Design the side arm that hinges a wheelchair's footrest. All sizes are from the pivot axis, with the footrest in use.

- Pivot: an M8 bolt in a chassis lug, with a plain washer between lug and arm.
- Footrest pan: welded to the arm's inner face from 14 to 182 mm ahead. Its tread lies 12 mm up, and its toe flange reaches 12 mm down.
- Stop in use: a cross-member with its top 12 mm below the axis, from 5 to 35 mm ahead, its edges rounded 2.5 mm. The arm must turn past its rear edge.
- Stowed, turned over by 180 degrees, the arm rests on another member at the same depth, 120 to 180 mm behind the axis. A tube follows at 187 mm.
- Load: 520 N at the toe, shared by two arms, or all on one if the rider stands to one side.
- 1,000 a year.

The arm works as a lever over the cross-member's front edge, 149 mm from the toe. With the whole 520 N on one arm that is 78 N m. I cut a straight bar from 8 mm 6061-T6 plate, 24 mm high: 78 N m over 768 mm³ gives 102 MPa, just inside the 110 or so that the alloy keeps beside the pan's weld. Shared by two arms it is half that.

The 24 mm height puts the lower edge on the stop in use, and the other edge on the rear member when stowed. The arm is 192 mm long and ends level with the pan's toe.

Behind the pivot it reaches only 10 mm. Its corners there are rounded so that no point is more than 12.4 mm from the axis, which lets it turn past the member's edge, over 13 mm away. The 8.2 mm pivot hole is drilled after the laser.

CAD program (CadQuery, mm):

```python
"""Footrest arm, drawn stowed: from the pivot axis x runs ahead and y up, so the toe lies at -x and the tread's edge at -y. In use it is turned by 180 degrees."""

import cadquery as cq

BUSH_BORE = 8.2
FOOT_L = 168
FOOT_H = 12
FOOT_HEEL = -14
FOOT_ARM_T = 8

toe = FOOT_HEEL - FOOT_L
arm = (
    cq.Workplane("XY")
    .box(FOOT_H - 2 - toe, 2 * FOOT_H, FOOT_ARM_T, centered=(False, True, True))
    .translate((toe, 0, 0))
    .edges("|Z and <X and <Y").fillet(5)
    .edges("|Z and >X and <Y").fillet(10)
    .edges("|Z and >X and >Y").fillet(11)
    .edges("|Z and <X and >Y").fillet(2)
    .faces(">Z").workplane(origin=(0, 0, 0))
    .hole(BUSH_BORE)
)

result = arm
```
